The front of a parcel robot needs a cover between its side panels and the fascia of its nose. Distances run ahead of the wheel axle and above the floor. The panels end on a plane that leans forward by 17.5 degrees and meets the floor at 150 mm; the body there is 186 mm to each side at 197 mm high, 224 at 56 and 211 at 15. The fascia lands on a parallel plane 50 mm further out. A steel beam, 236 mm wide and up to 66 mm high, passes through to it. The floor plate's underside is 18 mm high, with M4 threads at 176 mm, 152 to each side, and six flush M4 screw tips. A castor sweeps 49 mm round a point at 158 mm. A sensor on top needs two screws, 20 mm apart, and a 6 mm cable hole at 232 mm. The cover takes knocks but no parcel load. Indoors, 200 a year.

At 200 a year a large double-curved cover suits vacuum forming, in ABS. The mould's face has 1.44 times the area of its mouth, so the sheet thins: 3 mm would leave 2.1 mm on average, and 4 mm leaves 2.8 mm, close to the 3 mm drawn. So it starts as 4 mm sheet. The mould draws square to the leaning joint plane. The belly is level on the robot, yet it gets 17.5 degrees of draft that way, and the falling brow about as much.

The section tapers from the panels' outline to a flat front face, 177 mm to each side at 56 mm high, which gives the fascia a surface to be bonded to. A window in that face is 256 mm wide at the beam and so leaves it 10 mm on each side. It runs on down through the belly, 168 mm wide, where the castor swings.

The belly lies flat against the floor plate, so two 4.5 mm holes take its screws. Six 6 mm holes give room to the screw tips, which would otherwise hold the belly off if one stood proud. The sensor's three holes are drilled square to the brow.

The model, in CadQuery:

```python
"""Nose band. The origin lies on the floor, 150 mm ahead of the axle; x runs across, y up the leaning joint plane and z out from it.
Places of screws and sensor are given from the axle, with -x ahead; only BELLY_SCREW gives its distance ahead without the sign."""

import math
import cadquery as cq
from cadquery import Vector

SIDES = (-1, 1)
CLEAR = {3: 3.4, 4: 4.5, 5: 5.5, 6: 6.6, 8: 9}  # clearance holes, ISO 273
ROOF_Z = 197
WALL = 3
RAKE = 17.5
SEAM_X = 150  # where the seam plane meets the floor
BELLY_Z = 15
BAND_DEPTH = 50
BROW = 0.59  # fall of the band's top per mm of depth
SEAM_ARCH = [(186, ROOF_Z, 21), (224, 56, 18), (211, BELLY_Z, 7)]
BAND_ROWS = [(0, 0, SEAM_ARCH), (BAND_DEPTH, 6, [(137, ROOF_Z - BROW * BAND_DEPTH, 17), (177, 56, 18), (188, BELLY_Z, 7)])]
BELLY_NOTCH = [(84, 19), (84, -12)]  # clears the castor
BAND_WINDOW = [(100, 160), (128, 60), (128, 19), *BELLY_NOTCH]  # (half width, height) behind the fascia
WINDOW_R = 8
BELLY_SCREW = (176, 152)
TIP_RELIEF = 6  # holes in the nose band's belly under the tips of the floor screws
HOOD_SCREW_X, HOOD_SCREW_Y, HOOD_CABLE = -232, 10, 6
BEAM_SCREWS = [(-193, s * y) for s in SIDES for y in (93, 109)]
DRIVER_SCREWS = 72
DRIVER_AT = (-143, 111)


def eased(before, corner, after, blend):
    """The control points of a blend round a corner."""
    a, b = (corner + (p - corner) * min(blend / (p - corner).Length, 0.46) for p in (before, after))
    return [a, corner, b]


def inward(net, wall, past):
    """The control net one wall further in. An open end stays flat, and reaches on by past."""
    count, middle = len(net[0]), sum((p for ring in net for p in ring), Vector()) * (1 / (len(net) * len(net[0])))
    normals = [[[((ring[(j + b) % count] - p) * b).cross((net[i + a][j] - p) * a).normalized() for a in SIDES if 0 <= i + a < len(net) for b in SIDES]
                for j, p in enumerate(ring)] for i, ring in enumerate(net)]
    way = -math.copysign(wall, sum(n[0].dot(p - middle) for ring, row in zip(net, normals) for p, n in zip(ring, row)))
    mitre = lambda ns: (m := sum(ns, Vector())) * (len(ns) / m.dot(m))
    moved = [[p + mitre(ns) * way for p, ns in zip(ring, row)] for ring, row in zip(net, normals)]
    for end, near in ((0, 1), (-1, -2)):
        a, b, c = net[end][1], net[end][count // 3 + 1], net[end][-2]
        normal = (b - a).cross(c - a).normalized()
        if abs(rise := normal.dot(a - net[near][1])) > 1e-6:
            level = normal.dot(a) + math.copysign(past, rise)
            moved[end] = [q + (p - q) * ((level - normal.dot(q)) / normal.dot(p - q)) for p, q in zip(moved[end], moved[near])]
    return moved


def bezier_face(patch):
    """A Bezier surface on two or three rows of control points."""
    face = cq.Face.makeRuledSurface(cq.Edge.makeBezier(patch[0]), cq.Edge.makeBezier(patch[-1]))
    if len(patch) == 3:
        surface = face._geomAdaptor()
        surface.IncreaseDegree(len(patch[0]) - 1, 2)
        for k, p in enumerate(patch[1], 1):
            surface.SetPole(k, 2, p.toPnt())
        face = face.trim(0, 1, 0, 1)
    return face


def skin(rings, wall=0, past=1):
    """A faceted loft through rings (blend, [(corner, blend), ...]) with every crease blended. With wall: the room inside it."""
    rounded = [[p for k, (corner, blend) in enumerate(ring) for p in eased(ring[k - 1][0], corner, ring[(k + 1) % len(ring)][0], blend)] for _, ring in rings]
    net = [rounded[0]]
    for k in range(1, len(rings) - 1):
        net += [list(row) for row in zip(*(eased(*line, rings[k][0]) for line in zip(*rounded[k - 1:k + 2])))]
    net.append(rounded[-1])
    net = [ring + ring[:1] for ring in (inward(net, wall, past) if wall else net)]
    around = [s for k in range(0, len(net[0]) - 1, 3) for s in (slice(k, k + 3), slice(k + 2, k + 4))]
    along = [s for k in range(0, len(net) - 1, 3) for s in (slice(k, k + 2), slice(k + 1, k + 4))][:-2]
    # the last blend ends in the flat front, which one face closes
    faces = [cq.Face.makeFromWires(cq.Wire.assembleEdges([cq.Edge.makeBezier(ring[s]) for s in around])) for ring in (net[0], net[-2])]
    for patch in ([ring[s] for ring in net[t]] for t in along for s in around):
        a, b, c, d = patch[0][0], patch[0][-1], patch[-1][-1], patch[-1][0]
        flat = len(patch) == len(patch[0]) == 2 and abs((b - a).cross(d - a).normalized().dot(c - a)) < 1e-8
        faces.append(cq.Face.makeFromWires(cq.Wire.makePolygon([a, b, c, d], close=True)) if flat else bezier_face(patch))
    return cq.Solid.makeSolid(cq.Shell.makeShell(faces))


def capped(rings):
    """Closes the last ring with a flat face."""
    middle = sum((p for p, _ in rings[-1][1]), Vector()) * (1 / len(rings[-1][1]))
    return [*rings, (0, [((middle + p) * 0.5, blend / 2) for p, blend in rings[-1][1]])]


def sin(degrees):
    return math.sin(math.radians(degrees))


def cos(degrees):
    return math.cos(math.radians(degrees))


def seam_x(z):
    return SEAM_X + z * sin(RAKE) / cos(RAKE)


def raked(y, z, depth):
    """A point of the nose in its own coordinates: across, up the seam plane, and out from it."""
    return Vector(y, (z + depth * sin(RAKE)) / cos(RAKE), depth)


def arches(rows):
    return capped([(blend, [(raked(s * y, z, depth), b) for s in (1, -1) for y, z, b in corners[::s]]) for depth, blend, corners in rows])


def both_halves(half):
    """An outline that is symmetric about its second axis."""
    return [(s * a, b) for s in (1, -1) for a, b in half[::s]]


def brow(x):
    """The point in the middle of the band's top that lies at x from the axle."""
    depth = (-x - seam_x(ROOF_Z)) / ((1 - BROW * sin(RAKE)) / cos(RAKE))
    return raked(0, ROOF_Z - BROW * depth, depth)


NOSE = cq.Plane((-SEAM_X, 0, 0), (0, -1, 0), (-cos(RAKE), 0, -sin(RAKE)))
BAND_OPENING = both_halves([(y, raked(y, z, BAND_DEPTH).y) for y, z in BAND_WINDOW])
BELLY_HOLES, NOSE_RELIEFS = (
    [cq.Plane(NOSE.toLocalCoords(Vector(-abs(x), s * y, BELLY_Z)), (1, 0, 0), (0, -cos(RAKE), sin(RAKE))) for x, y in places if y > 0 for s in SIDES]
    for places in ([BELLY_SCREW], [*BEAM_SCREWS, (DRIVER_AT[0] - DRIVER_SCREWS / 2, DRIVER_AT[1])]))
BROW_WAY = (raked(0, ROOF_Z - BROW, 1) - raked(0, ROOF_Z, 0)).normalized()
HOOD_SEAT = cq.Plane(brow(HOOD_SCREW_X), (1, 0, 0), (0, BROW_WAY.z, -BROW_WAY.y))
HOOD_HOLES = [(-HOOD_SCREW_Y, 0), (HOOD_SCREW_Y, 0)]


def shell(rings, wall):
    return cq.Workplane(obj=skin(rings)).cut(cq.Workplane(obj=skin(rings, wall)))


def drill(plane, diameter, places=((0, 0),)):
    """Pins that reach through the wall below a plane."""
    return cq.Workplane(plane).pushPoints(list(places)).circle(diameter / 2).extrude(-(WALL + 1))


window = cq.Workplane("XY").polyline(BAND_OPENING).close().extrude(BAND_DEPTH).edges("|Z").fillet(WINDOW_R)

band = shell(arches(BAND_ROWS), WALL).cut(window)
for plane in BELLY_HOLES:
    band = band.cut(drill(plane, CLEAR[4]))
for plane in NOSE_RELIEFS:
    band = band.cut(drill(plane, TIP_RELIEF))
band = band.cut(drill(HOOD_SEAT, HOOD_CABLE)).cut(drill(HOOD_SEAT, CLEAR[3], HOOD_HOLES))

result = band
```
